Ten a year: the housing that carries a robot's right wheel shaft and encloses a belt.

The datum is the wheel axis and the housing's inboard face. A bearing, 37 × 7 mm, sits flush in that face. A 12 mm tube with a 0.8 mm flat underneath enters 19 mm deep, 34.5 mm from the axis, forward and 10° up. It has M2.5 threads on top at 4.5 and 11 mm. A 9 mm belt runs at 28.4 mm, 36 mm across its back on the wheel axis; its pulley on the tube's axis is 19.4 mm across. A bearing plate closes the end at 40 mm with three 2.2 mm screws.

A 12 × 9 mm roller on a 3 × 20 mm pin tensions the belt's lower run from outside. Two M3 set screws, 16.4 mm apart, push the pin. A brace is screwed on 25 mm aft of the axis and 13 mm above it, against the motor's belt, a second one, which runs on the wheel shaft 5.3 mm inboard of the face and pulls it aft and 37° down with 168 N. The wheel adds 20 N, up to 197 mm outboard.

Ten housings with a closed belt room and a clamp call for printing, in PETG. It stands on its inboard face, with the belt room open upwards.

The body wraps two circles, of 23.5 mm radius round the wheel axis and 14 mm round the tube. That leaves 5 mm of wall at the bearing. The room clears the belt's back by 0.6 mm and the small pulley by 0.9 mm. Printing won't hold a bearing fit, so the seat is bored to 37.02 mm and the bearing is bonded in.

The tube's socket is D-shaped, for its flat, and slit by 1 mm in front. Two screws from above locate the tube and two from below draw the slit shut. A blister holds the roller, its pin slot, and inserts for the set screws; the roller can back off by 2.7 mm while the belt goes on. A 5 mm lug takes the brace. One window shows the belt, and another lets a key reach the pulley's set screw.

The part in build123d (millimetres):

```python
"""Right housing."""

import math
from build123d import *

def sin(degrees):
    return math.sin(math.radians(degrees))


def cos(degrees):
    return math.cos(math.radians(degrees))


def polar(radius, degrees, centre=(0, 0)):
    return (centre[0] + radius * cos(degrees), centre[1] + radius * sin(degrees))


SLIDE, PUSH, SNUG, LEAD_IN = 0.3, 0.2, 0.1, 0.3
BONDED = 0.02  # play of a bearing in its bored seat
INSERT_D = 4
CLEAR = {2: 2.2, 2.2: 2.4, 2.5: 2.9, 2.9: 3.2, 3: 3.4, 4: 4.4}
PILOT = {2.2: 1.8, 2.9: 2.4, 4.8: 4}
BEARING, SMALL_BEARING = (25, 37, 7, 28.8), (6, 13, 5, 8.2)  # 6805 and 686: bore, outside, width, over the inner ring
HOUSING_X = 74
HOUSING_L = 40
HOUSING_R = 23.5
LOBE_R = 14
ROOM_X, ROOM_R, ROOM_LOBE_R, SHOULDER_D = 21, 18.6, 10.6, 34.4  # belt room
WINDOW_L, WINDOW_W, WINDOW_X, WINDOW_TURN = 26, 5, 21, 32
PLATE_SCREW_R = 21.1
PLATE_SCREW_TURNS = (-78, 78, 180)
TUBE_OFF, TUBE_TURN = 34.5, 170
TUBE = polar(TUBE_OFF, TUBE_TURN)
TUBE_D = 12
TUBE_L = 186
TUBE_SCREW_XS, TUBE_SCREW_SEAT = (5, 78.5, 85), 11.5
TUBE_FLAT, SLIT, CLAMP_XS, CLAMP_REACH, CLAMP_SEAT, CLAMP_SEAT_W, CLAMP_DEPTH = 0.8, 1, (5, 78.5, 87.5), 9, 4.5, 5.9, 9
CROSS_D = SMALL_BEARING[0]
BELT_W = 9
CROSS_BELT_X = 102.4
IDLER_D = 12
IDLER_L = BELT_W
IDLER_PIN_D = 3
IDLER_PIN_L = 20
JACK_X = 8.2
BLISTER_R = 7.7
IDLER_TURN, IDLER_ALONG, IDLER_SET, IDLER_BACK = TUBE_TURN + 75.5, 18, 20.3, 23
IDLER = polar(IDLER_ALONG, IDLER_TURN - 90, polar(IDLER_SET, IDLER_TURN))
BRACE_W = 8
BRACE_LUG = 5
BRACE_FRONT = (25, 13)


def at_x(x):
    return Plane.YZ.offset(x)


def at_z(z):
    return Plane.XY.offset(z)


def turned(*profile):
    """A (radius, z) profile revolved about z."""
    with BuildPart() as part:
        with BuildSketch(Plane.XZ):
            Polygon(*profile, align=None)
        revolve(axis=Axis.Z)
    return part.part


def holes(plane, spots, d, depth, lead=LEAD_IN):
    """Holes with a chamfered mouth, into the plane; a negative depth goes along its normal."""
    mouth = [(d / 2 + lead, 0), (d / 2, -math.copysign(lead, depth))] if lead else [(d / 2, 0)]
    drill = turned((0, 0), *mouth, (d / 2, -depth), (0, -depth))
    add([plane * Pos(*spot) * drill for spot in spots], mode=Mode.SUBTRACT)


def bosses(plane, spots, d, height):
    with BuildSketch(plane) as sketch:
        with Locations(*spots):
            Circle(d / 2)
    extrude(sketch.sketch, amount=height)


def wrap(r_near, r_far, distance, turn=0):
    """The outline round two circles, the second at that distance and angle from the first."""
    far, lean = polar(distance, turn), math.degrees(math.acos((r_near - r_far) / distance))
    with BuildSketch() as sketch:
        with BuildLine():
            near_arc = CenterArc((0, 0), r_near, turn + lean, 360 - 2 * lean)
            far_arc = CenterArc(far, r_far, turn - lean, 2 * lean)
            Line(near_arc @ 1, far_arc @ 0)
            Line(far_arc @ 1, near_arc @ 0)
        make_face()
    return sketch.sketch


def tube_clamp(xs, locating_xs, clamping_xs):
    """A D-shaped socket for the front tube, slit in front. Screws from above locate the tube, screws from below draw the slit shut."""
    y, z = TUBE
    radius, above, below = (TUBE_D + SNUG) / 2, [(x, y) for x in locating_xs], [(x, y - CLAMP_REACH) for x in clamping_xs]
    with BuildSketch(at_x(xs[0])) as socket:
        with Locations(TUBE):
            Circle(radius)
        with Locations((y, z - radius)):
            Rectangle(TUBE_D, 2 * TUBE_FLAT, mode=Mode.SUBTRACT)
        with Locations((y - LOBE_R, z)):
            Rectangle(2 * LOBE_R, SLIT)
    extrude(socket.sketch, amount=xs[1] - xs[0], mode=Mode.SUBTRACT)
    holes(at_z(z), above, CLEAR[2.5], -LOBE_R, lead=0)
    holes(at_z(z + TUBE_SCREW_SEAT), above, 5.2, -LOBE_R, lead=0)
    holes(at_z(z), below, PILOT[2.9], -CLAMP_DEPTH, lead=0)
    holes(at_z(z), below, CLEAR[2.9], LOBE_R, lead=0)
    with BuildSketch(at_z(z - CLAMP_SEAT)) as seats:  # the heads' seats are open to the front
        for x, head_y in below:
            SlotCenterPoint((x, y - LOBE_R), (x, head_y), CLAMP_SEAT_W)
    extrude(seats.sketch, amount=-LOBE_R, mode=Mode.SUBTRACT)


def tube_mouth(x, side):
    holes(at_x(x), [TUBE], TUBE_D - 2 * TUBE_FLAT, 2 * side, lead=TUBE_FLAT + 0.5)


def idler_plane(x, out):
    """Along the cross belt's lower run, so far out from the axle."""
    return Plane(origin=(x, *polar(out - IDLER_SET, IDLER_TURN, IDLER)), x_dir=(1, 0, 0), z_dir=(0, *polar(1, IDLER_TURN)))


JACKS = [(-JACK_X, 0), (JACK_X, 0)]
CENTRE = [(0, 0)]


def housing(neck):
    """x outboard from the face where the tube goes in; the barrel reaches inboard by neck."""
    socket, belt_x = TUBE_L / 2 - HOUSING_X, CROSS_BELT_X - HOUSING_X
    parked, jack = polar(IDLER_BACK - IDLER_SET, IDLER_TURN, IDLER), idler_plane(belt_x, IDLER_BACK)
    with BuildPart() as part:
        extrude(Plane.YZ * wrap(HOUSING_R, LOBE_R, TUBE_OFF, TUBE_TURN), amount=HOUSING_L)
        if neck:
            bosses(Plane.YZ, CENTRE, 2 * HOUSING_R - 1, -neck)
        chamfer(part.edges().group_by(Axis.X)[0], 1)
        with Locations(Plane.YZ * Pos(*parked)):  # blister over the idler
            add(turned((0, socket - 1.5 * BLISTER_R), (BLISTER_R, socket - 2), (BLISTER_R, HOUSING_L), (0, HOUSING_L)))
        extrude(at_x(ROOM_X) * wrap(ROOM_R, ROOM_LOBE_R, TUBE_OFF, TUBE_TURN), amount=HOUSING_L, mode=Mode.SUBTRACT)
        for d, length in ((IDLER_D + 2 * SLIDE, IDLER_L), (IDLER_PIN_D + PUSH, IDLER_PIN_L)):
            with BuildSketch(at_x(belt_x)):
                SlotCenterPoint(polar(-IDLER_D / 2, IDLER_TURN, parked), parked, d)
            extrude(amount=length / 2 + SLIDE, both=True, mode=Mode.SUBTRACT)
        holes(jack, JACKS, INSERT_D, -BLISTER_R, lead=0)
        holes(at_x(-neck), CENTRE, BEARING[1] + BONDED, -BEARING[2], lead=0.5)
        holes(at_x(-neck), CENTRE, SHOULDER_D, -HOUSING_L)
        tube_clamp((0, socket), *[[x - HOUSING_X for x in xs[1:]] for xs in (TUBE_SCREW_XS, CLAMP_XS)])
        tube_mouth(0, -1)
        with BuildSketch(at_x(socket)):  # frees the lower jaw, and slants away from the jack screw's insert
            with Locations(TUBE):
                Polygon((4, 0), (-2 * LOBE_R, 0), (-2 * LOBE_R, -2 * LOBE_R), (-2, -2 * LOBE_R), align=None)
        extrude(amount=-SLIT, mode=Mode.SUBTRACT)
        holes(Plane.YZ, [TUBE], CROSS_D + 1, -HOUSING_L)
        with BuildSketch(Plane(Rot(WINDOW_TURN, 0, 0) * Pos(WINDOW_X, 0, 0))):  # window on the belt
            SlotOverall(WINDOW_L, WINDOW_W)
        with BuildSketch(Plane(Pos(HOUSING_L, *TUBE) * Rot(90, 0, 0)).offset(ROOM_LOBE_R - 1)):  # way in for the set screw's key
            SlotOverall(2 * (HOUSING_L - socket + 2), WINDOW_W - 1)
        extrude(amount=HOUSING_L, mode=Mode.SUBTRACT)
        holes(at_x(HOUSING_L), [polar(PLATE_SCREW_R, TUBE_TURN + turn) for turn in PLATE_SCREW_TURNS], PILOT[2.2], 9, lead=0)
    return part.part


with BuildPart() as part:
    add(housing(0))
    with BuildSketch(Plane.YZ):  # lug for the belt brace
        SlotCenterPoint(Vector(BRACE_FRONT) * 0.92, BRACE_FRONT, BRACE_W)
    extrude(amount=BRACE_LUG)
    holes(at_x(BRACE_LUG), [BRACE_FRONT], CLEAR[2.9], BRACE_LUG, lead=0)

result = part.part
```
